Glycol brake fluid spoils when damp air reaches it, so this part closes a reservoir's mouth while the level below falls by 7 mL; any further drop must not pull a vacuum. The mouth, which is the datum, is 49 mm outside and 44.6 mm inside, and the cup below it tapers by 2° a side. A flat ring, 49 mm outside and 24 mm inside, presses down on the rim and stops 1.2 mm above the mouth, and in the middle a 23 mm sleeve of the cap reaches 1.8 mm below it. Air above is free to come and go. Make 50,000 a year for -40 to 100 °C, with peaks of 120 °C.

A flat disc can't follow the fluid far without stretching. I mould a diaphragm in EPDM with a deep ring-shaped fold: as the level falls, the dome in the middle rolls down out of it. The estimate is 8.6 mL, to be tested.

The fold is 11 mm deep, between 15 and 20 mm radius at its floor, so it clears the cup's wall. Its rubber is about 1 mm thick, also on the steep sides, where it must roll. The dome's top lies 3 mm below the mouth, 1.2 mm under the cap's sleeve.

The rim is 1.5 mm thick and is pressed to 1.2 mm, a 20% squeeze that seals the mouth. A slit in the dome, 4 mm long, is to let air in once the fold is used up. Moulded 0.2 mm wide, it would be an open hole of 0.8 mm², which lets damp air in from the start, so that nothing draws the dome down. So I have a blade cut it through the middle of the dome after moulding, taking out no rubber, so that its lips lie shut; whether it leaks sooner is to be tested. The model shows the dome as moulded, before this cut. Compression moulding, parted at the rim's edge, makes it in one piece.

The model, in OpenSCAD:

```openscad
// Cap seal. A diaphragm whose rim lies on the reservoir's mouth at z = 0. Its dome is moulded drawn up, and rolls down out of the fold as the level falls.

$fn = 96;

WALL = 2.2;
TANK_D = 49;
SEAL_T = 1.5;
SEAL_WALL = 1;
FOLD_R = 17.5;
FOLD_W = 5;
FOLD_DEPTH = 11;
DOME_R = 13;
DOME_DEPTH = 4;

function xy(c) = [c[0], c[1]];
function unit(v) = v / norm(v);

// Points of the arc that rounds corner b, on the way from a to c
function arc(a, b, c, radius) =
    let (
        u = unit(a - b),
        v = unit(c - b),
        half = acos(u * v) / 2,
        centre = b + unit(u + v) * radius / sin(half),
        start = b + u * radius / tan(half) - centre,
        from = atan2(start[1], start[0]),
        sweep = sign(cross(v, u)) * (180 - 2 * half),
        steps = ceil($fn * abs(sweep) / 360)
    )
    [for (i = [0:steps]) let (angle = from + sweep * i / steps) centre + radius * [cos(angle), sin(angle)]];

// A solid of revolution about the z axis, from (radius, height) corners; a third number rounds the corner.
module turned(corners) {
    n = len(corners);
    rotate_extrude()
        polygon([
            for (i = [0:n - 1])
                let (c = corners[i])
                each len(c) == 3
                    ? arc(xy(corners[(i + n - 1) % n]), xy(c), xy(corners[(i + 1) % n]), c[2])
                    : [c]
        ]);
}

// Radii and heights on the cap seal's wet side: the dome's edge, both corners of the fold, and the rim's root.
dome = DOME_R;
high = -DOME_DEPTH;
inner = FOLD_R - FOLD_W / 2;
low = -FOLD_DEPTH;
outer = FOLD_R + FOLD_W / 2;
root = TANK_D / 2 - WALL - 0.5;

t = SEAL_WALL;
side = 0.8 * SEAL_WALL;

module seal() {
    turned([
        [0, high], [dome, high, 1], [inner, low, 2], [outer, low, 2],
        [root, 0], [TANK_D / 2, 0], [TANK_D / 2, SEAL_T], [root - side, SEAL_T, 1],
        [outer - side, low + t, 1], [inner + side, low + t, 1], [dome + side, high + t, 2], [0, high + t]
    ]);
    // After moulding, a blade slits the middle of the dome right through, 4 mm long; it takes out no rubber, so the cut isn't drawn
}

seal();
```
